- Stands a 455 kg paint robot on a concrete floor and lets its cables in. 300 a year.
- Datum: the column's axis at floor level, x forward.
- Neck ring on top, 180 mm up: spigot 309.8 across and 8 deep, ten 9 mm holes on a 364 circle from 18°, one 12 mm dowel 182 behind the axis.
- Entry box against x = −260: opening 184 wide, 48 to 122 up; 9 mm holes at y ±105, 40 and 135 up.
- Cover plate below: 326 across, eight 6.6 mm holes on a 300 circle from 22.5°, 9 mm thick with gasket and screw heads. Screws on a 150 circle above are driven through its opening.
- Four M20 floor anchors, each with an 18 mm hole for an M16 jack and a 16 mm hole for a locating pin beside it; lifted on forks of 100 by 40.
- Load on top: 3.4 kN of weight, 5 kN m of tilting, and in a crash 75 kN sideways, 174 behind the axis.
- Room: 700 square.

The base has to be stiff and heavy, hollow for cables, and pierced for forks. Ductile iron, sand-cast on its sole with cores, gives all three in one piece; it is then milled on the sole, the deck and the box face.

A cone with walls of 12 to 14 mm leads the load from the 180 mm deck down to a 30 mm plate. The anchor holes are 22 mm, at ±216 and ±205, so 5 kN m of tilting to one side pulls each of the two anchors opposite with 5,000 / (2 × 0.41) = 6 kN. Two tunnels of 115 by 71 mm take the forks, with 12 mm of iron between them and the cable room.

The deck is bored 310 for the spigot. A reamed 12 mm hole behind the axis takes a dowel, so that a crash doesn't rest on the screws alone. A 10 mm recess keeps the cover plate off the floor, and its 270 mm opening lets a hand and a key reach the screws above.

The model, in build123d:

```python
"""Base."""

import math
from collections import namedtuple
from functools import cache
from build123d import *

STOCK = 3                                  # machining stock on castings
DRAFT = math.tan(math.radians(1))          # on cast walls
LEAD = 0.5                                 # lead-in chamfer
PITCH = {3: 0.5, 4: 0.7, 5: 0.8, 6: 1, 8: 1.25, 10: 1.5, 12: 1.75, 9.7: 0.907, 16: 1.5, 16.7: 1.337, 36: 1.5}
CORE = {3: 2.5, 4: 3.3, 5: 4.2, 6: 5, 8: 6.8, 10: 8.5, 12: 10.2, 9.7: 8.8, 16: 14.5, 16.7: 15.25, 36: 34.5}
DOWEL = (6, 20)
SHEAR_DOWEL = (12, 40)
X, Y, Z = Vector(1, 0, 0), Vector(0, 1, 0), Vector(0, 0, 1)
CENTRE = ((0, 0),)
Holes = namedtuple("Holes", "face at d depth kind head sunk", defaults=("through", 0, 0))
Seat = namedtuple("Seat", "face d depth cored fit at", defaults=(0, False, CENTRE))
Flat = namedtuple("Flat", "face x0 x1 y0 y1 stock", defaults=(STOCK + 1,))
Spigot = namedtuple("Spigot", "face d depth outer")
Pocket = namedtuple("Pocket", "face long wide depth corner")
Groove = namedtuple("Groove", "face d wide outer")


def sin(a):
    return math.sin(math.radians(a))


def cos(a):
    return math.cos(math.radians(a))


def face(normal, x=0, y=0, z=0):
    return Plane((x, y, z), Y if abs(normal.X) > 0.99 else X, normal)


def polar(r, *angles):
    return tuple((r * cos(a), r * sin(a)) for a in angles)


def ring(d, count, first=0):
    return polar(d / 2, *(first + 360 * k / count for k in range(count)))


def grid(xs, ys):
    return tuple((x, y) for x in xs for y in ys)


def tapped(on, at, size, depth, through=False):
    return Holes(on, at, size, depth, "tapped through" if through else "tapped")


def facing(on, d, cored=0, at=CENTRE, stock=STOCK + 1):
    return Seat(on.offset(stock), d, stock, cored, False, at)


def dowel_hole(on, at, dowel=DOWEL):
    """The hole that a dowel is pressed into."""
    return Holes(on, at, dowel[0], dowel[1] / 2, "reamed")


def revolved(points):
    """A solid of revolution about Z from (radius, z) corners."""
    return Solid.revolve(Face(Wire.make_polygon([(r, 0, z) for r, z in points])), 360, Axis.Z)


def rod(on, d, z0, z1, d1=None):
    """A cylinder or cone along the normal of a face."""
    return on.location * revolved([(0, z0), (d / 2, z0), ((d1 or d) / 2, z1), (0, z1)])


def block(on, x, y, z0, z1, r=4, draft=2):
    """A drafted pad with round corners; x and y are (from, to) at its root."""
    def section(z):
        t = abs(z - z0) * draft * DRAFT
        rim = Wire.make_polygon([(x[0] + t, y[0] + t, z), (x[1] - t, y[0] + t, z), (x[1] - t, y[1] - t, z), (x[0] + t, y[1] - t, z)])
        return on.location * Face(rim).fillet_2d(r, rim.vertices()).outer_wire()
    return Solid.make_loft([section(z0), section(z1)], True)


def pocket_room(f):
    with BuildPart(mode=Mode.PRIVATE) as room:
        with BuildSketch(Plane.XY.offset(-f.depth)):
            if f.wide > 2 * f.corner:
                RectangleRounded(f.long, f.wide, f.corner)
            else:
                SlotOverall(f.long, f.wide)
        extrude(amount=f.depth + 1)
    return room.part.solid()


def cutter(f):
    """The room that one feature takes out, about its own origin."""
    if isinstance(f, Flat):
        return Solid.make_box(f.x1 - f.x0, f.y1 - f.y0, f.stock, Plane((f.x0, f.y0, 0)))
    if isinstance(f, Pocket):
        return pocket_room(f)
    r = f.d / 2
    if isinstance(f, Groove):
        return revolved([(r, 0), (f.outer / 2, 0), (f.outer / 2, f.wide), (r, f.wide)])
    if isinstance(f, Spigot):
        return revolved([(r - LEAD, 0), (f.outer / 2, 0), (f.outer / 2, -f.depth), (r, -f.depth), (r, -LEAD)])
    if isinstance(f, Seat):
        mouth = [(r + LEAD, 0), (r, -LEAD)] if f.fit else [(r, 0)]
        return revolved([(0, 0), *mouth, (r, -f.depth), (0, -f.depth)])
    if f.kind == "tapped":
        core, end = CORE[f.d] / 2, f.depth + 2 * PITCH[f.d]
        return revolved([(0, 1), (r, 1), (r, -f.depth), (core, -f.depth), (core, -end), (0, -end)])
    mouth = [(0, 0), (f.head / 2, 0), (f.head / 2, -f.sunk), (r, -f.sunk)] if f.head else [(0, 1), (r, 1)]
    return revolved([*mouth, (r, -f.depth), (0, -f.depth - 0.3 * f.d * (f.kind == "blind"))])


def machine(*features):
    """Cuts the features from the part that is being built."""
    for f in features:
        with Locations(f.face), Locations(*getattr(f, "at", CENTRE)):
            add(cutter(f), mode=Mode.SUBTRACT)


PLATE_T, FOOT_T = 30, 28
PLATE = [(258, 80), (302, 138), (302, 208), (216, 297), (-216, 297), (-302, 208), (-302, 150), (-256, 150)]     # one side
ANCHOR_AT, JACK_AT, LOCATOR_AT = (216, 205), (240, 235), (254, 202)
CONE_D, CONE_TOP, DECK_D, DECK_Z, BASE_WALL = 484, 140, 394, 180, 12
FORK_TOP, FORK_X, FORK_Y = 130, (152, 100), (150, 292)
TUNNEL_Y, TUNNEL_Z = (165, 280), (48, 119)
DUCT_X, DUCT_Y, DUCT_TOP = -260, 120, 150
CHEEK_X, CHEEK_Y, CHEEK_TOP = (-255, -212), 136, 135
DUCT_WAY = (-92, 92), (48, 122)
DECK_BORE, SUMP_D, SUMP_RECESS, SUMP_DEPTH = 310, 270, 330, 10
DECK_RING, SUMP_RING = ring(364, 10, 18), ring(300, 8, 22.5)
DECK_DOWEL = ring(364, 1, 180)                                                      # behind the axis, where it takes the blow of a crash
SILL_X, SILL_Y, SILL_Z = (-246, -180), 122, 18                                      # a pocket in the sole cores out the duct's thick sill
BOX_SCREWS = grid((-105, 105), (-40, -135))
FOUR = grid((1, -1), (1, -1))
FLOOR, SUMP, DECK, DUCT = face(-Z), face(-Z, z=SUMP_DEPTH), face(Z, z=DECK_Z), face(-X, x=DUCT_X)
ANCHOR_HOLES = [Holes(FLOOR, [(i * x, j * y) for i, j in FOUR], d, PLATE_T)
                for (x, y), d in ((ANCHOR_AT, 22), (JACK_AT, 18), (LOCATOR_AT, 16))]      # for M20, M16 and a locating pin
BASE_CUTS = dict(
    recess=[Seat(FLOOR.offset(STOCK), SUMP_RECESS, SUMP_DEPTH + STOCK, SUMP_D), tapped(SUMP, SUMP_RING, 6, 13)],
    sole=[Flat(FLOOR, -308, 308, -303, 303)],
    top=[facing(DECK, DECK_D + 8, DECK_BORE - 2 * STOCK), Seat(DECK, DECK_BORE, 10, DECK_BORE - 2 * STOCK, True),
         facing(face(Z, z=FOOT_T), 130, at=[(i * JACK_AT[0], j * JACK_AT[1]) for i, j in FOUR]), tapped(DECK, DECK_RING, 8, 18), dowel_hole(DECK, DECK_DOWEL, SHEAR_DOWEL)],
    duct=[Flat(DUCT, -128, 128, -155, -15, STOCK + 2), tapped(DUCT, BOX_SCREWS, 8, 14)])


@cache
def base_shell():
    with BuildPart() as shell:
        with BuildSketch(Plane.XY.offset(-STOCK)) as plate:
            Polygon(*PLATE, *((x, -y) for x, y in PLATE[::-1]), align=None)
            fillet(plate.vertices(), 20)
        extrude(amount=PLATE_T + STOCK, taper=2)
        add(revolved([(0, 10), (CONE_D / 2, 10), (CONE_D / 2 - 1, PLATE_T + 2), (DECK_D / 2 + 2, CONE_TOP), (DECK_D / 2, DECK_Z + STOCK), (0, DECK_Z + STOCK)]))
        with BuildPart(mode=Mode.PRIVATE) as fork:
            for z, half, edge in ((PLATE_T - 5, FORK_X[0], FORK_Y[1] + 2), (FORK_TOP, FORK_X[1], FORK_Y[1] - 1)):
                with BuildSketch(Plane.XY.offset(z)), Locations((0, FORK_Y[0])):
                    RectangleRounded(2 * half, edge - FORK_Y[0], 10, align=(Align.CENTER, Align.MIN))
            loft(ruled=True)
            fillet(fork.faces().sort_by(Axis.Z)[-1].edges(), 5)
        add([fork.part, fork.part.rotate(Axis.Z, 180)])
        add(block(face(Z), (DUCT_X - STOCK - 1, -120), (-DUCT_Y - 3, DUCT_Y + 3), PLATE_T - 8, DUCT_TOP, 6, 1))
        add(block(face(Z), CHEEK_X, (-CHEEK_Y, CHEEK_Y), PLATE_T - 8, CHEEK_TOP, 6, 1))
    return shell.part


@cache
def base_room():
    """The cable room under the deck, with its way to the entry box, and the two fork tunnels."""
    with BuildPart() as room:
        r = DECK_BORE / 2 - STOCK
        add(revolved([(0, PLATE_T), (CONE_D / 2 - BASE_WALL - 2, PLATE_T), (DECK_D / 2 - BASE_WALL, CONE_TOP), (r, CONE_TOP + 14), (0, CONE_TOP + 14)]))
        Box(600, 2 * (TUNNEL_Y[0] - BASE_WALL), 600, mode=Mode.INTERSECT)
        add([rod(Plane.XY, 2 * r, CONE_TOP, DECK_Z + STOCK + 1), rod(Plane.XY, SUMP_D, -STOCK - 1, PLATE_T + 1)])
        add([block(face(X), *DUCT_WAY, DUCT_X - 8, -120, 15, 1), block(face(Z), SILL_X, (-SILL_Y, SILL_Y), -STOCK - 1, SILL_Z, 12, 5)])
        for side in (1, -1):
            add(block(face(X), sorted(side * y for y in TUNNEL_Y), TUNNEL_Z, -185, 185, 6, 0))
    return room.part


with BuildPart() as base:
    add(base_shell())
    add(base_room(), mode=Mode.SUBTRACT)
    machine(*sum(BASE_CUTS.values(), []), *ANCHOR_HOLES)

result = base.part
```
